At the back of a telescope's base, a sloping plate holds the block of the rear pivot bearing, which pushes on it with 49 N along the pivot's axis. Take the point where that axis pierces the plate squarely as datum, u up the plate and y across: three upright 5 ±0.25 mm ribs cross it at y 0 and ±85, with notches for the plate that end at u -60.5 and rib tops at about u -19; two level M5 rods cross its middle plane at u -46.4, y ±37, tilted 44° from its normal, and their nuts press 16 mm wedge washers on its rear face, away from the block, which draws it against the ribs; and the block covers u -18 to 14 and y ±26, with M3 threads at u -9, y ±19. The floor lies near u -133, the plate gets wet with dew, and the yearly need is 50.

The bearing pushes its block onto the plate, so the block's two screws only locate it and 3.6 mm holes are enough. What matters is bending: above the ribs from the bearing, and between them from the rods' nuts.

The load acts 19 mm above the rib tops, giving 49 × 19 = 930 N mm. Even if only the block's 52 mm width carried it, 5 mm acrylic would see 930 / (52 × 5² / 6) = 4.3 MPa. 
The rods' nuts can load it more. Tightened to 0.1 N m, an M5 nut pulls with about 100 / (0.2 × 5) = 100 N, of which 100 × cos 44° = 72 N bends the plate between two ribs: at most 72 × 37 × 48 / 85 = 1500 N mm. On the 98 mm of sheet above the slots, less the 14 mm hole, that is 1500 / (84 × 5² / 6) = 4.3 MPa. A firm 0.5 N m would make it 21 MPa, and acrylic bears only some 5 to 10 MPa for years. So a plain laser-cut sheet will do, if the rods' nuts are tightened to no more than 0.1 N m.

Three slots, 5.4 mm wide and 37 mm deep, open at the lower edge and let the plate slide down into the ribs' notches. The rods pass at a slant: in 5 mm sheet an M5 rod at 44° needs 5 / cos 44° + 5 × tan 44° = 11.8 mm. The holes are therefore 14 mm long and 6 mm wide.

The plate is 135 mm long and 200 mm wide, narrowing to 132 mm at the top, which leaves 23.5 mm above the block.

The part in OpenSCAD (millimetres):

```openscad
// Outer rear plate.

$fn = 96;

LATITUDE = 44;  // the pivot's axis, the polar axis, in degrees above the floor
AXIS_Z = 311;  // height above the floor of the point on the polar axis that REAR_PLATES count from
SHEET = 5;
PLAY = 0.4;  // takes the scatter of laser, printer and sheet: extruded acrylic to ISO 7823-2 is 5 +-0.25
SLOT = SHEET + PLAY;
CUT_M3 = 3.6;
CUT_M5 = 5.5;
RAIL_Y = 85;
REAR_PLATES = [-284, -310];  // undersides, along the polar axis; the second is this plate's
REAR_TOPS = [12.5, 37.5];
REAR_LAP = 98;
REAR_LENGTH = 135;
REAR_HALF = 100;
REAR_TOP_HALF = 66;
REAR_SHOULDER = 68;
LONG_ROD_Y = 37;
LONG_ROD_Z = 64;
PIVOT_SCREW = [-9, 19];
SIDES = [-1, 1];
eps = 1;

// How far up the slope the plane p reaches the height z.
function up_slope(z, p) = (z - AXIS_Z - p * sin(LATITUDE)) / cos(LATITUDE);

// A slot along x, by its overall length and its width.
module long_hole(length, d) {
    hull()
        for (s = SIDES)
            translate([s * (length - d) / 2, 0])
                circle(d = d);
}

// In a sloping plate: the slots for the rails, and the long holes that the level rods pass.
module sloping_cuts(p, bottom, lap_at, rails) {
    for (y = rails)
        translate([bottom - eps, y - SLOT / 2])
            square([lap_at - bottom + eps, SLOT]);
    for (s = SIDES)
        translate([up_slope(LONG_ROD_Z, p + SHEET / 2), s * LONG_ROD_Y])
            long_hole(14, CUT_M5 + 0.5);
}

module rear_sketch(p, top) {
    difference() {
        polygon([
            [top - REAR_LENGTH, -REAR_HALF],
            [top - REAR_SHOULDER, -REAR_HALF],
            [top, -REAR_TOP_HALF],
            [top, REAR_TOP_HALF],
            [top - REAR_SHOULDER, REAR_HALF],
            [top - REAR_LENGTH, REAR_HALF]
        ]);
        sloping_cuts(p, top - REAR_LENGTH, top - REAR_LAP, [-RAIL_Y, 0, RAIL_Y]);
    }
}

linear_extrude(SHEET)
    difference() {
        rear_sketch(REAR_PLATES[1], REAR_TOPS[1]);
        for (s = SIDES)
            translate([PIVOT_SCREW[0], s * PIVOT_SCREW[1]])
                circle(d = CUT_M3);
    }
```
